Eight router tools of up to 3 kg each hang in plastic forks round this rotating part, which presents them to the spindle in turn. About its vertical axis as datum, it sits on a hub with a 40 mm pilot and an 80 mm flange with four M6 threads on a 60 mm circle; each fork is held by two M6 screws 160 mm out and 15 mm to either side of its radius, and carries its tool at 230 mm, where the holder's 50 mm flange passes the part's level. It turns in dusty air in steps of 45 degrees, and 60 a year are needed.

The tools' flanges come in to 230 - 25 = 205 mm, so the rim can be at most that. I make the disc 400 mm across, which leaves 5 mm and puts 36 mm of metal outside the fork screws.

It is laser-cut from 5 mm S235 plate and zinc-plated. One tool weighs 29 N and hangs 190 mm outside the hub's flange. Its 45 degree share of the disc there is 31 mm wide, so the stress is 29.4 x 190 / (31 x 5² / 6) = 43 MPa. The fork screws get M6 threads through the same 5 mm.

Eight 45 mm holes between the forks' radii take 0.5 kg from a 4.9 kg disc. They leave 28 mm ribs between them, stressed to 36 MPa, less than at the hub. Fingers fit into the 45 mm holes, whose edges the laser leaves sharp, so both edges of each are broken by 0.3 mm, as the rim's are, before the disc is plated.

The laser leaves the centre hole rough, so the 40 mm pilot is bored on the mill to keep all eight tools on one circle.

The part in FreeCAD (millimetres):

```python
"""Magazine disc."""

import math
import FreeCAD as App
import Part
from FreeCAD import Vector

CENTRE = [(0, 0)]


def stack(pitch, count, x=0, y=0):
    """Points along the second axis, centred on (x, y)."""
    return [(x, y + pitch * (k - (count - 1) / 2)) for k in range(count)]


def polar(radius, angle, x=0, y=0):
    return x + radius * math.cos(math.radians(angle)), y + radius * math.sin(math.radians(angle))


def circle(d, count, start=0):
    """A bolt circle."""
    return [polar(d / 2, start + 360 * k / count) for k in range(count)]


CLEAR = {3: 3.4, 4: 4.5, 5: 5.5, 6: 6.6, 8: 9, 10: 11, 12: 13.5}
LEAD_IN = 0.8
EDGE_BREAK = 0.3  # the laser-cut rim and the 45 mm holes are broken with a hand tool before plating
POCKET_R = 230
POCKETS = 8
DISC_D = 400
DISC_T = 5
FORK_HOLES = stack(30, 2, -70)
HUB_PILOT = 40
HUB_HOLES = circle(60, 4, 45)


def holes(part, points, d):
    """Round holes through the disc."""
    return part.cut([Part.makeCylinder(d / 2, DISC_T, Vector(x, y, 0)) for x, y in points])


def seat(part, points, d):
    """A bore that fits, with its lead-in."""
    part = holes(part, points, d)
    return part.cut([Part.makeCone(d / 2 + LEAD_IN, d / 2, LEAD_IN, Vector(x, y, 0)) for x, y in points])


def break_edges(part, d):
    """Both edges of every round outline or hole of diameter d."""
    edges = [e for e in part.Edges if isinstance(e.Curve, Part.Circle) and abs(e.Curve.Radius - d / 2) < 0.001]
    return part.makeChamfer(EDGE_BREAK, edges)


def fork_screws():
    return [polar(math.hypot(POCKET_R + x, y), 360 * k / POCKETS + math.degrees(math.atan2(y, POCKET_R + x))) for k in range(POCKETS) for x, y in FORK_HOLES]


part = Part.makeCylinder(DISC_D / 2, DISC_T)
part = seat(part, CENTRE, HUB_PILOT + 0.04)
part = holes(part, circle(190, POCKETS, 180 / POCKETS), 45)
part = holes(part, HUB_HOLES, CLEAR[6])
part = holes(part, fork_screws(), 6)
part = break_edges(part, DISC_D)
part = break_edges(part, 45)  # fingers fit into these holes

result = part
Part.show(result)
```
